- The turning wall and floor of a chamber in which six pipette shafts hang round a fixed 254 nm bulb. It must keep that light in, yet show a faint glow near the top.
- Datum: top of the bearing flange under the floor, height 0, on the turning axis.
- Bearing bush: 71.5 mm across at the foot, narrowing 0.5° a side. A fixed disc, 80 mm across, lies above it at height 19.
- Lid: its rim rests at height 170. Inside, the rim has six lobes of radius 81.4 and, between them, flutes that come in to 75.2. Four barbs 7 mm wide point inward to radius 80.4, at 60°, 120°, 240° and 300°; their crests are 2 mm above the rim.
- Shaft ends hang at height 30, within radius 58.
- A mirror film lines the wall up to height 140.
- Loads: 15 N lift, 150 N mm torque.
- Drips must drain outside radius 43.
- Room: radius 100. 3,000 a year.

Smoke-grey PC stops 254 nm and passes some visible light, so the wall is shield and running sign in one. I injection mould it with a 2.4 mm wall, which thickens to 4.1 mm over the top 12 mm to back the tongue. That band cools slowest and may show a sink mark.

It widens from radius 58 at the foot to 83.5 at the top, which clears the shafts and gives ample draft. Six flutes deepen from 0.5 to 6.2 mm, to match the lid. They carry the torque, and inside they leave ridges for the film.

A 5 mm tongue stands up inside the lid's rim with 0.3 mm play. Its four windows, 8.5 × 2.8 mm, take the barbs. Their sides all lie along one direction, so two slides form them.

In the floor, a sleeve of 72.1 mm bore runs on the bush with 0.3 mm play. It is 18.5 mm high and stops 0.5 mm below the disc, which catches it when the stand is lifted. The sleeve also dams drips on the floor, and three 4 mm holes at radius 47 let them out beyond the bearing.

CAD program (build123d, mm):

```python
"""Shell."""

from math import radians, tan
from build123d import *

places, wall, draft = 6, 2.4, 0.5
plateau_z = 31
hub_r = 34
deck_z = 52
lead_in = 0.6
bush_t = 1.6
bush_flange_t = 2
bush_play = 0.15
running_play = 0.3
end_play = 0.5
shell_h, shell_top_r, shell_foot_r, shell_edge = 170, 83.5, 58, 8
flute_r, flute_blend, flute_top, flute_foot = 24, 12, 6.2, 0.5
tongue_h, tongue_play, tongue_root, drains, drain_d, drain_r = 5, 0.3, 12, 3, 4, 47
catch_w = 8.5
catch_h = 2.8
catch_angles = (60, 120, 240, 300)
lid_inset = 0.5
lid_skirt = 1.6
lid_lean = 2
shell_z = plateau_z + bush_flange_t
sleeve_bore = hub_r + bush_play + bush_t + running_play
sleeve_h = deck_z - shell_z - end_play
catches = [Pos(Vector(shell_top_r - 3, 0, shell_h).rotate(Axis.Z, a)) * Rot(0, 0, 90 * round(a / 90)) for a in catch_angles]
ON_FLOOR = (Align.CENTER, Align.CENTER, Align.MIN)


def slant(height, angle=draft):
    return height * tan(radians(angle))


def shell_size(z):
    """Radius over the lobes, and depth of the flutes, z above the shell's foot."""
    return shell_foot_r + (shell_top_r - shell_foot_r) * z / shell_h, flute_foot + (flute_top - flute_foot) * z / shell_h


def fluted(height, inset, z):
    """The shell's outline at that height, moved in by inset and laid at z."""
    r, depth = shell_size(height)
    with BuildSketch() as outline:
        Circle(r - inset)
        with PolarLocations(r - depth + flute_r, places, start_angle=30):
            Circle(flute_r + inset, mode=Mode.SUBTRACT)
        fillet(vertices(), flute_blend - inset)
    return Pos(0, 0, z) * outline.sketch


def shell_body(inset=0.0, top=shell_h):
    with BuildPart() as body:
        loft([fluted(z, inset, z) for z in (inset, top)], ruled=True)
        fillet(edges().group_by(Axis.Z)[0], shell_edge - inset)
    return body.part


def window(length):
    """Through the shell's tongue along x, for one barb of the lid."""
    with BuildPart() as finger:
        Box(length, catch_w, catch_h, align=ON_FLOOR)
        fillet(edges().filter_by(Axis.X).group_by(Axis.Z)[-1], 0.8)
    return finger.part


knee, top, tongue_inset = shell_h - tongue_root, shell_h + tongue_h, lid_inset + lid_skirt + tongue_play
with BuildPart() as shell:
    add(shell_body())
    loft([fluted(shell_h, tongue_inset + slant(h, lid_lean), shell_h + h) for h in (0, tongue_h)], ruled=True)  # tongue
    add(shell_body(wall, knee), mode=Mode.SUBTRACT)
    loft([fluted(knee, wall, knee), fluted(knee, wall - 0.2, top)], ruled=True, mode=Mode.SUBTRACT)
    Cone(sleeve_bore + wall, sleeve_bore + wall - slant(sleeve_h, 1), sleeve_h, align=ON_FLOOR)  # bearing sleeve
    fillet(edges(Select.NEW).filter_by_position(Axis.Z, wall - 0.1, wall + 0.1), wall / 2)
    Cone(sleeve_bore, sleeve_bore - slant(sleeve_h), sleeve_h, align=ON_FLOOR, mode=Mode.SUBTRACT)
    chamfer(edges(Select.LAST).group_by(Axis.Z)[0], lead_in)
    with PolarLocations(drain_r, drains, start_angle=90):  # drips drain beyond the bearing, in the fixed disc's shadow
        Hole(drain_d / 2)
    with Locations(catches):
        add(window(catch_w), mode=Mode.SUBTRACT)

result = shell.part
```
